Two horizontal cross beams tie the side frames of a walking trainer together, and this part joins their ends to a frame. The beams are steel tubes 60 wide and 40 high, one above the other with their axes 159.5 mm apart. The frame offers a flat 6 mm plate with 9 mm holes, 17 mm to each side of both beam axes, for M8 bolts put in from outside; nothing can be held behind them. A seat bracket hangs from the lower beam and twists it. Counting on no help from the bracket's other support, each end must pass on 268 N m about the beam's axis and 490 N downward. Indoor use; 400 a year.

The lower beam alone would put its 268 N m on two bolts 34 mm apart, or 7.9 kN each. One plate across both beams brings in all four bolts, 81.5 mm from their common centre: 268/(4 × 0.0815) = 820 N each.

It is a laser-cut S235 rectangle, 70 × 199.5 × 10 mm. Its height runs from the underside of the lower beam to the top of the upper one, and the 70 mm leaves 5 mm beside each tube for the weld.

As no nut can be held behind it, the plate carries the M8 threads itself. Ten millimetres give them more than one diameter of engagement. They are tapped after welding, so that heat and spatter don't spoil them, and are plugged while the welded beams are powder coated, for powder in them would bind the bolts.

CAD program (CadQuery, mm):

```python
"""Beam end. Joins both beams, so that its bolts stand far apart against the seat's moment.

The origin is the whole walker's, not the part's: y points up, and the beam axes stand at (185, 725.5) and (185, 885)."""

import cadquery as cq


def box(w, h, wall, r):
    return {"type": "box", "w": w, "h": h, "wall": wall, "r": r}


BOX_Z = 704
BOX_SHEET = 1.5
BEAM_BOX = box(60, 40, 3, 6)
BEAM_X = 185
BEAM_END = 10
BEAM_END_W = 70
BEAM_BOLT = 17
BEAM_Z = (BOX_Z + BOX_SHEET + BEAM_BOX["h"] / 2, 885)

BEAM_BOLTS = [(BEAM_X + way * BEAM_BOLT, z) for z in BEAM_Z for way in (-1, 1)]

flat = (
    cq.Workplane("XY", origin=(BEAM_X, sum(BEAM_Z) / 2, 0))
    .rect(BEAM_END_W, BEAM_Z[1] - BEAM_Z[0] + BEAM_BOX["h"])
    .extrude(BEAM_END)
    .edges("|Z")
    .fillet(3)
)
bolts = cq.Workplane("XY").pushPoints(BEAM_BOLTS).circle(8 / 2).extrude(BEAM_END)

result = flat.cut(bolts)
```
